- Carries the rotor of a stepping motor, a belt pulley in front and an encoder hub behind. Positions run rearward from the mounting face.
- Pulley: 9.525 mm bore, on a shaft end that starts at -31.75 mm; two set screws, 90° apart, bear at -11 mm. The belt pulls at -23.5 mm with 220 N, or 330 N when over-tightened.
- Bearings: 12 mm bore, from 3 to 13 mm and from 75 to 85 mm. Inner rings are 18.4 mm outside.
- Toothed packs: 16 mm bore with a key 3.94 mm wide and 1.3 mm high, pushed on from the rear to fill 16 to 72 mm. Ring magnets between them must not be bridged magnetically.
- Encoder hub: 6 mm bore, stopped at 86 mm; its set screw bears at 99.4 mm.
- Torque 5 N·m, speed to 1,400 rpm. The rotor's air gap is 0.1 mm.
- 5,000 a year.

Stainless 303 turns well and is nearly non-magnetic, so it does not short the magnets. The shaft is turned, its flats and keyway are milled, and all seats are then ground between its own centres. The 0.1 mm air gap needs them in line.

A 17.5 mm collar from 13 to 16 mm stops the front bearing on one side and the packs on the other. The packs press onto 16.03 mm, the bearings onto 12.01 mm. Undercuts give the grinding wheel room at the shoulders.

The belt bends the shaft most at the mounting face, where the 9.51 mm end begins to widen. At 330 N the bending stress is 32 × 330 × 23.5 / (π × 9.51³) = 92 MPa, and 5 N·m adds 30 MPa of shear. A 3 mm ground blend keeps the local peak low, about a quarter higher at 115 MPa, against a yield of about 240 MPa. The bending reverses at every turn, so fatigue sets the limit: some 200 MPa for ground 303, which still leaves room.

A 25 mm flat takes one of the pulley's two screws and a 9 mm flat the hub's. The step to 5.98 mm at 86 mm stops the hub.

The part in CadQuery (millimetres):

```python
"""Shaft."""

import math
import cadquery as cq

EDGE = 0.3
LEAD_IN = 0.5
TOOL_NOSE = 0.4
CORE_START, CORE_L = 16, 56  # the toothed packs, with the magnets between them
CORE_END = CORE_START + CORE_L
ROTOR_BORE = 16
KEY_W = 4
KEY_DEPTH = 1.5
BEARING_ID = 12
BEARING_W = 10
JOURNAL_D = BEARING_ID + 0.01  # m5
SHOULDER_L = 3
FRONT_BEARING = CORE_START - SHOULDER_L - BEARING_W
REAR_BEARING = CORE_END + SHOULDER_L
DRIVE_BORE = 9.525  # NEMA 34 shaft, 3/8 inch
DRIVE_D = DRIVE_BORE - 0.015
DRIVE_L = 31.75
DRIVE_FLAT_L, DRIVE_FLAT = 25, 4  # the flat, from the axis
DRIVE_BLEND = 3  # ground radius into the front journal's 45 degree lead-in, where the belt bends the shaft most
COLLAR_D = 17.5
CUP_SEAT_D = ROTOR_BORE + 0.03  # the toothed packs are pressed on
TAIL_BORE = 6
TAIL_D = TAIL_BORE - 0.02
TAIL_END = 105
TAIL_FLAT_L, TAIL_FLAT = 9, 2.5
JOURNAL_RUN = 1  # past each bearing
TAIL_START = REAR_BEARING + BEARING_W + JOURNAL_RUN
BLEND_CORNER = FRONT_BEARING - JOURNAL_RUN + LEAD_IN - (JOURNAL_D - DRIVE_D) / 2
UNDERCUT_W, UNDERCUT_DEPTH = 1, 0.2
CENTRE_D = 2  # 60 degree centre holes


def corner_edge(d, z):
    """Picks the circular edge of diameter d at height z."""
    return lambda edge: abs(edge.Center().z - z) < 0.01 and abs(edge.radius() - d / 2) < 0.01


SHAFT_STEPS = {
    "drive": (DRIVE_D, -DRIVE_L, FRONT_BEARING - JOURNAL_RUN),
    "front journal": (JOURNAL_D, FRONT_BEARING - JOURNAL_RUN, FRONT_BEARING + BEARING_W),
    "collar": (COLLAR_D, FRONT_BEARING + BEARING_W, CORE_START),
    "cup seat": (CUP_SEAT_D, CORE_START, REAR_BEARING),
    "rear journal": (JOURNAL_D, REAR_BEARING, TAIL_START),
    "tail": (TAIL_D, TAIL_START, TAIL_END),
}
UNDERCUTS = [(JOURNAL_D, FRONT_BEARING + BEARING_W - UNDERCUT_W), (CUP_SEAT_D, CORE_START), (JOURNAL_D, REAR_BEARING)]

centre = CENTRE_D * math.cos(math.radians(30))
corners = [(0, centre - DRIVE_L), (CENTRE_D / 2, -DRIVE_L)]
for name, (d, start, end) in SHAFT_STEPS.items():
    if name == "drive":
        corners += [(d / 2 - LEAD_IN, start), (d / 2, start + LEAD_IN), (d / 2, BLEND_CORNER)]
    elif name == "front journal":
        corners += [(d / 2, start + LEAD_IN), (d / 2, end)]
    elif name == "collar":
        corners += [(d / 2, start), (d / 2, end)]
    else:
        lead = LEAD_IN if name == "rear journal" else EDGE
        corners += [(d / 2, start), (d / 2, end - lead), (d / 2 - lead, end)]
corners += [(CENTRE_D / 2, TAIL_END), (0, TAIL_END - centre)]

shaft = (
    cq.Workplane("XZ")
    .polyline(corners)
    .close()
    .revolve(360, (0, 0), (0, 1))
    .edges("%CIRCLE")
    .filter(corner_edge(DRIVE_D, BLEND_CORNER))
    .fillet(DRIVE_BLEND)
    .edges("%CIRCLE")
    .filter(corner_edge(TAIL_D, TAIL_START))
    .fillet(TOOL_NOSE)
)

for d, start in UNDERCUTS:
    undercut = (
        cq.Workplane("XY", origin=(0, 0, start))
        .circle((COLLAR_D + 1) / 2)
        .circle(d / 2 - UNDERCUT_DEPTH)
        .extrude(UNDERCUT_W)
    )
    shaft = shaft.cut(undercut)

drive_flat = cq.Workplane("XY", origin=(DRIVE_FLAT, 0, -DRIVE_L)).box(
    DRIVE_D, DRIVE_D, DRIVE_FLAT_L, centered=(False, True, False)
)
tail_flat = cq.Workplane("XY", origin=(TAIL_FLAT, 0, TAIL_END - TAIL_FLAT_L)).box(
    TAIL_D, TAIL_D, TAIL_FLAT_L, centered=(False, True, False)
)
keyway = (
    cq.Workplane("YZ", origin=(ROTOR_BORE / 2 - KEY_DEPTH, 0, (CORE_START + REAR_BEARING) / 2))
    .slot2D(REAR_BEARING - CORE_START + KEY_W, KEY_W, 90)
    .extrude(KEY_W)
)

result = shaft.cut(drive_flat).cut(tail_flat).cut(keyway)
```
